The elbow of a hanging six-axis robot joins the upper arm's fork to the forearm's roll drive. It needs to be light. 60 a year, in metal dust.

Datum: the point where elbow axis and roll axis cross, in mid-width.
- Fork: cheeks 188 mm apart; free radius 225 mm about the elbow axis.
- Near side: the gearbox's 125 mm output disc, its face at 68 mm, twelve M10 on a 100 mm circle. Its 151 mm case stands still from 74 mm outward.
- Far side: an 80 x 100 x 10 mm bearing and a seal of the same size, ending at 89 mm. Cables pass through.
- Front: the roll gearbox, pilot 115 mm, seat at 128 mm, twelve M5 on a 132 mm circle.
- Its motor, 60 mm square, lies inside, 60 mm below the roll axis. The motor's plate needs support at 68 mm, facing back, and exact location for its gears.
- The rear opens for service.
- Top: an M10 grease nipple for the roll drive's gears, 60 mm behind the elbow axis.
- Far face, level with the roll axis: two blind 4 mm holes, 85 and 140 mm ahead of the elbow axis, for the gauge pins that calibrate the elbow and roll angles.
- Loads: 1,200 N m about the elbow axis; 580 N m bending at the front seat.

A closed, light box with seats on four sides and a motor inside is a casting's job. At 60 a year that means A356 in sand, on its side round one core, with 8 mm walls. The seats are then milled at both ends and both sides.

The body is 180 mm wide, 4 mm clear of each cheek. It reaches 170 mm below the roll axis and 105 above, because the motor hangs below.

Metal is thick where screws hold. The near side has a 22 mm boss, 2.2 diameters for M10. At 1,200 N m each of the twelve takes 1,200 / (0.05 x 12) = 2,000 N. The front flange is 16 mm thick for M5; bending pulls the most loaded screw by about 4 x 580 / (12 x 0.132) = 1,500 N.

The disc sits 4 mm deep in a milled seat. The far seat's shoulder is relieved, so it touches the bearing's outer ring alone. Four posts carry the motor's plate; two have 8 mm fitted bores, which set the gear mesh. Four 6.6 mm holes in each side hold the casting on the mill; silicone plugs then close them against the dust.

The part in CadQuery (millimetres):

```python
"""Elbow. The origin is the brief's datum; x runs forward along the roll axis, y up, and z along the elbow axis to the near side."""

import math
import cadquery as cq

CYCLOID_3 = dict(od=183, body=151, low=42, high=58, length=69.5, pcd=169, screw=8, screws=16, carrier=125, out_pcd=100, bolt=10, bolts=12, hollow=0)
WAVE_4 = dict(od=147, flange=11, pcd=132, screw=5, body=115, depth=32.5, out=25, length=65.5, bore=36, shaft=44, out_d=97, out_pcd=72, outs=12, out_m=5, in_d=54, in_pcd=45, in_m=4)
STOCK = 3  # on machined faces of castings
CARRIER_SEAT = 4  # so deep a link takes the carrier of its cycloidal reducer
MASTER_D, MASTER_DEEP, MASTER_R = 4, 5, 85
MASTER_4 = (140, 162)
UPPER_SEAT = 110
ELBOW_CLAMPS = [(-60, 65), (-60, -65), (80, 35), (80, -35)]
ELBOW_OUT, ELBOW_BOSS, ELBOW_HALF = UPPER_SEAT - CYCLOID_3["low"], 22, 90
ELBOW = [(-99, -170, 105, 90, 5), (0, -170, 105, 90, 5), (90, -142, 105, 90, 5), (130, -116, 102, 90, 4), (152, -95, 95, 89, 3)]
ELBOW_BACK, ELBOW_FRONT, SEAT_4, PLATE_4 = -95, 150, 128, 68
ELBOW_SCREWS = [(y, z) for y in (-138, 73) for z in (-58, 58)]
POSTS_4 = [(y, z) for y in (-104, 78) for z in (-24, 24)]
FITTED_D = 8
FITTED_DEEP = 5
POST_THREAD = 17
NIPPLE_3 = -60
PITCH = {3: 0.5, 4: 0.7, 5: 0.8, 6: 1, 8: 1.25, 10: 1.5, 12: 1.75, 16: 2, 20: 2.5}
TAP_DRILL = {3: 2.5, 4: 3.3, 5: 4.2, 6: 5, 8: 6.8, 10: 8.5, 12: 10.2, 16: 14, 20: 17.5}
CLEAR = {3: 3.4, 4: 4.5, 5: 5.5, 6: 6.6, 8: 9, 10: 11, 12: 13.5, 16: 17.5, 20: 22}
LEAD_IN = 0.8
TIGHT = 0.02
MIDDLE = [(0, 0)]
ALONG_X, ALONG_Y = "YZ", "ZX"  # spots are (y, z) and (z, x)


def ring(count, pcd):
    return [(pcd / 2 * math.cos(a), pcd / 2 * math.sin(a)) for a in (math.radians(360 * k / count) for k in range(count))]


def block(x0, x1):
    return cq.Workplane("XY").box(x1 - x0, 400, 400, centered=(False, True, True)).translate((x0, 0, 0))


def rod(d, z0, z1, spots=MIDDLE, on="XY"):
    return cq.Workplane(on).workplane(offset=min(z0, z1)).pushPoints(spots).circle(d / 2).extrude(abs(z1 - z0))


def turned(profile, spots=MIDDLE, on="XY"):
    """Revolves a profile of (diameter, z) about each spot."""
    solid = cq.Workplane("XZ").polyline([(d / 2, z) for d, z in profile]).close().revolve(360, (0, 0, 0), (0, 1, 0)).val()
    return cq.Workplane(on).pushPoints(spots).eachpoint(lambda at: solid.moved(at), True)


def seat(d, mouth, floor, spots=MIDDLE, on="XY"):
    """A fitting bore with its lead-in."""
    way = math.copysign(LEAD_IN, floor - mouth)
    return turned([(0, mouth), (d + 2 * LEAD_IN, mouth), (d, mouth + way), (d, floor), (0, floor)], spots, on)


def tapped(d, mouth, end, spots=MIDDLE, on="XY"):
    """A blind thread, drilled three pitches deeper."""
    deeper = end + math.copysign(3 * PITCH[d], end - mouth)
    return turned([(0, mouth), (d, mouth), (d, end), (TAP_DRILL[d], end), (TAP_DRILL[d], deeper), (0, deeper)], spots, on)


def section(x, y0, y1, z0, z1, n, slope):
    """The outline across X at x. n: 2 an ellipse, 6 nearly square. Both halves lean in from the parting at z = 0 by slope."""
    y, half, edges = (y0 + y1) / 2, (y1 - y0) / 2, []
    for high in (z1, z0):
        lean = min(slope * abs(high), 0.6 * half)
        turns = [k * math.pi / 400 for k in range(401)]
        rise = [abs(math.sin(t)) ** (2 / n) if 0 < k < 400 else 0 for k, t in enumerate(turns)]
        fine = [cq.Vector(x, y + (half - lean * r) * math.copysign(abs(math.cos(t)) ** (2 / n), math.cos(t)), high * r) for t, r in zip(turns, rise)]
        run = [0]
        for a, b in zip(fine, fine[1:]):
            run.append(run[-1] + (b - a).Length)
        spots = [(sum(r <= s for r in run) - 1, s) for s in (run[-1] * k / 12 for k in range(1, 12))]
        points = [fine[0], *(fine[i] + (fine[i + 1] - fine[i]) * ((s - run[i]) / (run[i + 1] - run[i])) for i, s in spots), fine[-1]]
        ways = [cq.Vector(0, -lean, way * high).normalized() * (run[-1] / 12) for way in (1, -1)]
        edges.append(cq.Edge.makeSpline(points, tangents=ways, parameters=list(range(13)), scale=False))
    return cq.Wire.assembleEdges(edges)


def even(rows, count):
    """Rows at even steps, on curves that pass through the given ones and never overshoot them."""
    steps = [math.hypot(b[0] - a[0], max(abs(v - u) for u, v in zip(a[1:4], b[1:4]))) for a, b in zip(rows, rows[1:])]
    rates = [[(v - u) / h for u, v in zip(a, b)] for a, b, h in zip(rows, rows[1:], steps)]
    slopes = [rates[0], *([2 * p * q / (p + q) if p * q > 0 else 0 for p, q in zip(a, b)] for a, b in zip(rates, rates[1:])), rates[-1]]
    out = []
    for i in range(count):
        s, k = i * sum(steps) / (count - 1), 0
        while k < len(steps) - 1 and s > steps[k]:
            s, k = s - steps[k], k + 1
        t, h = s / steps[k], steps[k]
        out.append([(1 + 2 * t) * (1 - t) ** 2 * a + t * (1 - t) ** 2 * h * p + t * t * (3 - 2 * t) * b + t * t * (t - 1) * h * q for a, b, p, q in zip(rows[k], rows[k + 1], slopes[k], slopes[k + 1])])
    return out


def body(rows, wall=0.0, count=14, draft=1.5):
    """A smooth solid along X through rows (x, y0, y1, half width, fullness); with wall, the room inside it."""
    near = lambda rows: [(rows[max(k - 1, 0)], rows[min(k + 1, len(rows) - 1)]) for k in range(len(rows))]
    rows = [(r[0], *(r[i] + way * wall * math.hypot(1, (b[i] - a[i]) / (b[0] - a[0])) for i, way in ((1, 1), (2, -1), (3, -1))), r[4]) for r, (a, b) in zip(rows, near(rows))]
    rows = even(rows, count)
    steep = [min(math.hypot(1, max(abs(b[1] - a[1]), abs(b[2] - a[2])) / (b[0] - a[0])), 4) for a, b in near(rows)]
    loft = cq.Solid.makeLoft([section(x, y0, y1, -half, half, n, math.tan(math.radians(draft)) * s) for (x, y0, y1, half, n), s in zip(rows, steep)])
    return cq.Workplane(obj=loft)


JOURNAL_BEARING = 100
FITTED_4 = POSTS_4[::3]
BEARING_RELIEF = (95, 1.5)


def elbow_room():
    wall = SEAT_4 - 16
    room = (
        body(ELBOW, 8)
        .cut(block(wall, 200))
        .cut(rod(CYCLOID_3["carrier"] + 8, ELBOW_OUT - ELBOW_BOSS, 100))
        .cut(rod(CYCLOID_3["body"] + 24, ELBOW_OUT - 4, 100))
        .cut(rod(JOURNAL_BEARING + 20, 28 - ELBOW_HALF, -100))
        .cut(rod(18, PLATE_4 - STOCK, wall, POSTS_4, ALONG_X))
    )
    for y, z in ELBOW_SCREWS:
        room = room.cut(
            cq.Workplane(ALONG_X, origin=(ELBOW_BACK - 5, 0, 0))
            .center(y + math.copysign(12.5, y), z + math.copysign(12.5, z))
            .slot2D(25 * math.sqrt(2) + 18, 18, math.copysign(45, y * z))
            .extrude(27)
        )
    return (
        room.union(rod(CYCLOID_3["body"] + 8, ELBOW_OUT + CARRIER_SEAT, ELBOW_HALF + 5))
        .union(rod(44, 0, ELBOW_HALF))
        .union(rod(JOURNAL_BEARING - 14, 0, -ELBOW_HALF - 5))
        .union(rod(WAVE_4["body"] - 2 * STOCK, wall - 5, ELBOW_FRONT, on=ALONG_X))
        .union(rod(WAVE_4["od"] + 7, SEAT_4 + STOCK, ELBOW[-1][0], on=ALONG_X))
    )


elbow = body(ELBOW).intersect(block(ELBOW_BACK, ELBOW_FRONT)).cut(elbow_room())

# Seat of the reducer's carrier
elbow = (
    elbow.cut(seat(CYCLOID_3["carrier"], ELBOW_OUT + CARRIER_SEAT, ELBOW_OUT))
    .cut(rod(CYCLOID_3["bolt"], ELBOW_OUT, ELBOW_OUT - ELBOW_BOSS, ring(CYCLOID_3["bolts"], CYCLOID_3["out_pcd"])))
)

# Seat of the bearing and the seal in the far side
elbow = (
    elbow.cut(rod(JOURNAL_BEARING + 12, 1 - ELBOW_HALF, -ELBOW_HALF - 5))
    .cut(seat(JOURNAL_BEARING - TIGHT, 1 - ELBOW_HALF, 22 - ELBOW_HALF))
    .cut(rod(BEARING_RELIEF[0], 22 - ELBOW_HALF, 22 - ELBOW_HALF + BEARING_RELIEF[1]))
)

# Front seat, posts and back screws
elbow = (
    elbow.cut(rod(WAVE_4["od"] + 3, SEAT_4, SEAT_4 + 10, on=ALONG_X))
    .cut(seat(WAVE_4["body"], SEAT_4, SEAT_4 - 20, on=ALONG_X))
    .cut(rod(5, SEAT_4, SEAT_4 - 18, ring(12, WAVE_4["pcd"]), ALONG_X))
    .cut(rod(19, PLATE_4 - 10, PLATE_4, POSTS_4, ALONG_X))
    .cut(tapped(6, PLATE_4, PLATE_4 + POST_THREAD, POSTS_4, ALONG_X))
    .cut(rod(FITTED_D + TIGHT, PLATE_4, PLATE_4 + FITTED_DEEP, FITTED_4, ALONG_X))
    .cut(tapped(5, ELBOW_BACK, ELBOW_BACK + 12, ELBOW_SCREWS, ALONG_X))
)

# Nipple, clamps and blind mastering holes
elbow = (
    elbow.cut(rod(10, 90, 110, [(0, NIPPLE_3)], ALONG_Y))
    .cut(rod(CLEAR[6], -ELBOW_HALF, ELBOW_HALF, ELBOW_CLAMPS))
    .cut(rod(MASTER_D, -ELBOW_HALF - 3, -ELBOW_HALF + MASTER_DEEP, [(MASTER_R, 0), (MASTER_4[0], 0)]))
)

result = elbow
```
